Two of these hold down the aft edge of a bait boat's ABS hatch; a hand screw holds the front. The user lowers the hatch a few millimetres forward of its place, slides it aft and tightens the screw.

Take the aft edge of the hatch opening as the datum, and measure heights from the hatch's underside when shut.

- The rim round the opening is 2.2 mm thick, its top 4.1 mm below the hatch.
- The opening's edge is straight for 26 mm at each place.
- The hatch slides 7 mm.
- A foam seal, 6 mm thick when free, holds the hatch 1.9 mm high until the screw is tightened.
- Pull on each: 20 N, for as long as the hatch is shut.
- They may not pierce the hatch.
- 300 a year.

With no hole allowed for it in the hatch, the hook is glued on. ABS takes the same cement as the hatch, and a face of 24 x 18 mm gives it plenty of area.

A toe reaches 7 mm aft, 6.5 mm of it under the rim. Its first 5 mm slope down by 3 mm, because the free foam holds the hatch 1.9 mm high as the toe slides in. The last 2 mm are level and take the load, 0.1 mm under the rim.

The toe is 5 mm thick at its root. Even with 20 N at its very tip, 140 N mm on 100 mm³ gives 1.4 MPa, low enough for plastic under constant load. The front slopes back up to the hatch, which saves material where nothing bears.

It is printed solid, lying on its side. The layers then run through toe and body together, and the pull can't peel them apart.

The model, in CadQuery:

```python
"""Hatch hook. Glued under the hatch; its toe slides aft under the coaming. The origin is at the top of its aft face."""

import cadquery as cq

GLUE = 0.1  # bond line
DECK_WALL = 2.2  # what forming leaves of 3 mm sheet
HATCH_WALL = 1.8
HATCH_TOP = 105
HATCH_GAP = 4.1  # over the coaming: about 60 N squeeze the foam by 30% at the hooks, and by 24% where the hatch bows most
COAMING_TOP = HATCH_TOP - HATCH_WALL - HATCH_GAP
HOOK = (24, 18, 7, 5)  # width, length, reach and thickness of its toe
HOOK_RAMP = (5, 3)  # length and height: it leads in while the hatch lies on the unsqueezed foam
HATCH_GLUE_Z = HATCH_TOP - HATCH_WALL - GLUE  # top of the hook

width, length, reach, toe = HOOK
throat = HATCH_GLUE_Z - (COAMING_TOP - DECK_WALL - GLUE)
hook = (
    cq.Workplane("YZ")
    .polyline([
        (0, 0), (0, -throat), (HOOK_RAMP[0] - reach, -throat), (-reach, -throat - HOOK_RAMP[1]), (-reach, -throat - toe),
        (length / 3, -throat - toe), (length, -2), (length, 0),
    ])
    .close()
    .extrude(width / 2, both=True)
)

result = hook
```
